In each upper corner of a bathroom cabinet, an 18 mm side panel and an 18 mm cross rail meet at a right angle, and this hidden brace keeps them square. The front rail is only 30 mm high, flush with the cabinet's top, where a basin top comes to rest; the bowl stays at least 65 mm from the inside corner, measured along the diagonal. At worst one corner takes the whole of a 200 N pull on the basin's rim. Each cabinet uses four, all alike, which makes 8,000 a year.

A block set across the corner braces it at two points well away from the joint. I saw it from a beech strip, 22 x 30 mm, with a 45 degree mitre at each end: 118 mm long on the inner face and 74 on the outer. The inner face lies 59 mm from the corner, 6 mm clear of the bowl. The 30 mm height matches the front rail, so one block serves all four corners.

Each mitre gives 31 x 30 mm of glue face. A sideways pull of 200 N at the front rail, 423 mm from the rear one, puts 85 N·m on the corner. The block's middle line passes 48 mm from the corner, so the block carries about 1,760 N. At 45 degrees that is 1.3 MPa of shear on the mitre and as much square to it. Glue in beech shears at about 10 MPa, but the side panel is plywood, whose plies shear at about 2.5 MPa in birch and 1 MPa in softwood. So the panel must be birch plywood.

A 4 x 30 screw at each end clamps the glue. Both are bored square to the long face, which keeps the drilling simple. They leave the mitre after 14 mm of wood and go 16 mm on at 45 degrees, so they reach 11 mm deep in an 18 mm board and don't come through.

CAD program (OpenSCAD, mm):

```openscad
// Top block.

$fn = 96;

BLOCK_SCREW_D = 4;
BLOCK_SCREW_CLEAR = 4.5;
APRON_H = 30;
BLOCK_L = 96;     // mean length
BLOCK_T = 22;     // thickness
BLOCK_SEAT = 14;  // wood under a screw's head
LEFT = -1;
RIGHT = 1;
SIDES = [LEFT, RIGHT];

BLOCK_SCREW_AT = (BLOCK_L + BLOCK_T) / 2 - BLOCK_SEAT;

long_half = (BLOCK_L + BLOCK_T) / 2;
short_half = (BLOCK_L - BLOCK_T) / 2;

eps = 0.01;

// Countersunk at 90 degrees, down from z = 0.
module screw_hole() {
    translate([0, 0, -BLOCK_T])
        cylinder(h = BLOCK_T + eps, d = BLOCK_SCREW_CLEAR);
    translate([0, 0, -BLOCK_SCREW_D])
        cylinder(h = BLOCK_SCREW_D + eps, r1 = 0, r2 = BLOCK_SCREW_D + eps);
}

difference() {
    linear_extrude(height = APRON_H, center = true)
        polygon([
            [-short_half, -BLOCK_T / 2],
            [short_half, -BLOCK_T / 2],
            [long_half, BLOCK_T / 2],
            [-long_half, BLOCK_T / 2],
        ]);

    // Countersunk clearance holes.
    for (s = SIDES)
        translate([s * BLOCK_SCREW_AT, BLOCK_T / 2, 0])
            rotate([-90, 0, 0])
                screw_hole();
}
```
